An air cylinder tilts a robot's gripper and hangs from this pin by its rear eye.

From the middle of the joint: the eye is 47.6 mm wide with an 8 mm bore. On each side stands an aluminium cheek from 24 to 34 mm out, fitted with a PTFE-lined bush of 8 mm bore over its full 10 mm.

The cylinder pushes with 616 N and swings less than 4° either way, about five times a minute, three shifts. The pin must come out from either side with simple hand tools, since the cylinder is a wearing part. No grease is allowed near the mouldings. 400 a year.

616 N shared by two cheeks is 308 N a side. That shears an 8 mm pin at about 6 MPa and presses each bush with 308 / (8 × 10) = 3.9 MPa. Both are low. Bending is the hardest on the pin: with the push spread evenly along the eye, it is 308 × (29 − 11.9) = 5270 N mm, or about 105 MPa. C45 stands over 200 MPa even when the load reverses at each stroke, so the bore sets the diameter.

I turn it from C45 and blacken it. It measures 7.96 mm, a running fit in the bushes that also slides through the eye by hand.

A clip at each end holds it, so it can leave either way. The grooves are 6 mm in diameter and begin 34.05 mm from the middle, just outside the cheeks, where the pin carries no load. The ends run 4 mm past the cheeks to back up the clips, making 76 mm overall, with 0.5 mm chamfers to enter the bushes.

The part in CadQuery (millimetres):

```python
"""Cylinder pin."""

import cadquery as cq

LEAD_IN = 0.5
CLIP = {8: (6, 12, 0.7), 12: (9, 18.5, 1.1)}  # groove, outside, thick: DIN 6799, by shaft
CHEEK_OUT = 34
SHIM_T = 1
CLEVIS_W = 20


def turned(profile):
    """Revolves corners (diameter, z) about the z axis."""
    return cq.Workplane("XZ").polyline([(d / 2, z) for d, z in profile]).close().revolve(360, (0, 0, 0), (0, 1, 0))


PINS = {"wrist": (12, 0.01, CHEEK_OUT + SHIM_T), "cylinder": (8, 0.04, CHEEK_OUT), "crank": (8, 0.04, CLEVIS_W / 2)}  # size, play, half the grip
CLIP_PLAY, PIN_END = 0.05, 4


def pin_profile(size, play, grip):
    groove, _, thick = CLIP[size]
    across, start, end = size - play, grip + CLIP_PLAY, grip + PIN_END
    half = [(across, start), (groove, start), (groove, start + thick + 0.05), (across, start + thick + 0.05), (across, end - LEAD_IN), (across - 2 * LEAD_IN, end), (0, end)]
    return [(d, -z) for d, z in reversed(half)] + half


name = "cylinder"

result = turned(pin_profile(*PINS[name]))
```
